- An operator on the beach locks a sifter to its carrier with a 25 mm steel rod that slides through 25.6 mm holes. This is what the hand pulls on.
- The rod carries a flat steel handle plate, 6 mm thick, square to the rod. The plate has two round lands of 24 mm, 110 mm apart, to take the grip. A 38 mm hole in the plate cuts into one land, to 7 mm from its middle.
- Datum: the plate's outer face, midway between the lands. The pull is square to that face.
- A whole hand, with a glove, must fit behind the grip.
- Load: 300 N by one hand, when sand jams the rod.
- Salt spray, no care. 60 a year.

A knob would give two or three fingers a hold; a jammed rod wants the whole hand. So I make a bow from one length of 10 mm round bar, its legs 130 mm apart. That leaves 120 mm between the legs for the hand, and 90 mm of the bar straight. Legs 110 mm apart would meet the lands of the brief, but they are too narrow for a broad hand in a work glove: four such fingers take about 100 mm, which is all that those legs leave between them, and the bends leave only 70 mm of that bar straight, so the outer fingers jam in the corners. I therefore ask the handle plate's designer to move the land that the hole doesn't cut out by 20 mm, to 130 mm from the other; the datum moves 10 mm with it. Without that move the bow doesn't fit the plate. The bow stands 50 mm out to its middle, which leaves 45 mm behind it for gloved fingers.

Even taken as a simple beam 130 mm long, 300 N in the middle gives 9.8 Nm, or 99 MPa in a 10 mm bar. S235 is enough, and it bends cold and welds to the plate. At the hole only 2 mm of plate is left beside the bar, so that leg's weld stops short there. The corners are bent to 20 mm at the bar's middle, two diameters, so there is no sharp edge in the palm. It is zinc plated against the salt.

The model, in CadQuery:

```python
"""Lock grip. A bow for a whole hand, 45 clear of the handle."""

import cadquery as cq

GRIP_SPAN = 130  # room for four gloved fingers; the handle's lands must stand as far apart
GRIP_REACH = 50
GRIP_D = 10
GRIP_BEND = 20

half = GRIP_SPAN / 2
bow = (
    cq.Workplane("YZ")
    .moveTo(-half, 0)
    .lineTo(-half, GRIP_REACH - GRIP_BEND)
    .radiusArc((-half + GRIP_BEND, GRIP_REACH), GRIP_BEND)
    .lineTo(half - GRIP_BEND, GRIP_REACH)
    .radiusArc((half, GRIP_REACH - GRIP_BEND), GRIP_BEND)
    .lineTo(half, 0)
)

# the bar's section
result = cq.Workplane("XY").center(0, -half).circle(GRIP_D / 2).sweep(bow)
```
